A collar is needed to join a turbomolecular pump's aluminium rotor to its steel shaft and to part the oily bearing space below from the clean inlet above. Heights count from the large end of the shaft's taper, which is 22 mm there and narrows 1:10 over 35 mm to an M16 thread, whose nut presses on a 30 mm washer; a fixed oil cover surrounds the collar with a 37 mm bore from 2 to 16 mm, and the rotor's flat face lies at 36 mm, on a spigot 78.05 mm across and 5 mm long with six 9 mm holes on a 62 mm circle, inside a 96 mm recess. It turns at 13,500 rpm and passes 0.8 Nm, far more if a bearing seizes, holds its fit from 5 C to an 80 C bake, and is made 200 times a year.

A keyway would open a path from the oil to the inlet, so the collar holds by its taper alone. The bore is 0.02 mm under the shaft's size, and the nut draws it 0.2 mm down the 1:10 taper to a tight fit. I estimate that this holds 100 Nm, to be tested. The bore is 36 mm long and the taper 35 mm, so the washer presses on the collar and not on the shaft.

The rotor's spigot sits in a 78 mm cup, 0.05 mm tight. With steel outside and aluminium inside, a 60 K rise adds about 78 × 12.5e-6 × 60 = 0.06 mm of grip. The material is 17-4PH, strong and stainless, turned and then drilled.

Six M8 holes end 4 mm short of the underside, so they open no path either. The 36 mm nose runs 0.5 mm clear of the cover, and its three grooves make a labyrinth against oil. The 90 mm flange starts at 18 mm, 2 mm above the cover.

The part in OpenSCAD (millimetres):

```openscad
// Taper collar. The rotor stands in its cup, and its grooved nose is the labyrinth in the oil cover. The taper holds 100 Nm,
// and has no keyway, since it parts the oil room from the inlet.

$fn = 180;
eps = 0.01;

PITCH = 1.25;  // M8
CORE = 6.8;

TAPER_FIT = 0.02;
TAPER_D = 22;
TAPER_L = 36;
TAPER = 1 / 10;
COLLAR_D = 90;
CUP_D = 78;
CUP_H = 4;
COLLAR_CIRCLE = 62;
NOSE_D = 36;
NOSE_L = 18;
LABYRINTH = [for (z = [1.5, 6, 10.5]) [NOSE_D - 4, z, z + 2]];  // root diameter, low, high

COLLAR_TAP = 8;
COLLAR_TAP_DEPTH = 11.5;

bore = TAPER_D - TAPER_FIT;  // the nut draws it 0.2 down the taper
top = TAPER_L + CUP_H;
foot_chamfer = 1;
rim_chamfer = 0.5;

module half_section() {
    polygon([
        [bore / 2, 0],
        [NOSE_D / 2, 0],
        [NOSE_D / 2, NOSE_L],
        [COLLAR_D / 2 - foot_chamfer, NOSE_L],
        [COLLAR_D / 2, NOSE_L + foot_chamfer],
        [COLLAR_D / 2, top - rim_chamfer],
        [COLLAR_D / 2 - rim_chamfer, top],
        [CUP_D / 2 + rim_chamfer, top],
        [CUP_D / 2, top - rim_chamfer],
        [CUP_D / 2, TAPER_L],
        [(bore - TAPER * TAPER_L) / 2, TAPER_L]
    ]);
}

module grooves(rows, open_to) {
    for (row = rows)
        translate([row[0] / 2, row[1]])
            square([(open_to - row[0]) / 2, row[2] - row[1]]);
}

// Runs down from z = 0.
module hole(d, depth) {
    translate([0, 0, -depth])
        cylinder(d = d, h = depth + eps);
}

module tapped(m, depth) {
    hole(m, depth);
    hole(CORE, depth + 2 * PITCH);
}

difference() {
    rotate_extrude()
        difference() {
            half_section();
            grooves(LABYRINTH, COLLAR_D);
        }

    for (k = [0:5])
        rotate([0, 0, 30 + 60 * k])
            translate([COLLAR_CIRCLE / 2, 0, TAPER_L])
                tapped(COLLAR_TAP, COLLAR_TAP_DEPTH);
}
```
